A tractor-mounted sprayer has a welded frame with two side rails. This part ties the rails together under the fan and takes the rear end of the tank's supports. Datum: its mid-length, on its centreline, at deck level (the rails' top).

- Rails: 50 mm square, inner faces 660 mm apart.
- Two 40 mm square uprights stand on it at 300 mm to each side, centred 5 mm forward.
- A 12 mm plate, 640 mm wide, stands on it from 27 to 15 mm behind the centreline.
- Two 50 mm square tank supports butt against its front face, 25 mm forward, at 265 mm to each side, with their tops at deck level.
- Rough-road loads, all downward: 2.5 kN from each tank support, 1.5 kN from each upright.
- Outdoors, in spray and mud.
- 25 a year.

The loads all land close to the rails, so bending is small: 2.5 kN × 65 mm + 1.5 kN × 30 mm = 208 N m. A 50 × 50 × 3 mm box section has a modulus of about 7,900 mm³, which gives 26 MPa in S355. Strength therefore doesn't set the size; the neighbours do.

At 50 mm square, the part lies flush with rails and tank supports above and below, so they all butt together with straight cuts. The uprights end flush with its front face. Plate and uprights together need 52 mm, so the plate stands 2 mm past the rear face.

It is sawn square to 660 mm, with no end preparation. Both ends are closed by the rails, so one 6 mm hole goes down through both walls at mid-length to vent and drain the section. It is coated with the welded frame.

The part in FreeCAD (millimetres):

```python
"""Cross member.

It runs along Z from the middle of its left end, with X forward and Y up. The brief's datum is at (0, 25, 330).
"""

import FreeCAD as App
import Part
from FreeCAD import Vector

Y = Vector(0, 1, 0)
DRAIN = 6
BEAM = 50
TUBE_WALL = 3
CORNER_INSIDE = 2
RAIL_X = 355
SPAN = 2 * RAIL_X - BEAM

CROSS_MEMBER = (BEAM, SPAN, [(SPAN / 2, Y, DRAIN)])


def cross_holes(tube, holes):
    for z, way, diameter in holes:
        start = Vector(0, 0, z) - way * BEAM
        tube = tube.cut(Part.makeCylinder(diameter / 2, 2 * BEAM, start, way))
    return tube


def rounded_bar(size, length, radius):
    bar = Part.makeBox(size, size, length, Vector(-size / 2, -size / 2, 0))
    corners = [e for e in bar.Edges if abs(e.CenterOfMass.z - length / 2) < 0.001]
    return bar.makeFillet(radius, corners)


def box_section(size, length, holes, wall=TUBE_WALL):
    outside = rounded_bar(size, length, wall + CORNER_INSIDE)
    inside = rounded_bar(size - 2 * wall, length, CORNER_INSIDE)
    return cross_holes(outside.cut(inside), holes)


result = box_section(*CROSS_MEMBER)
Part.show(result)
```
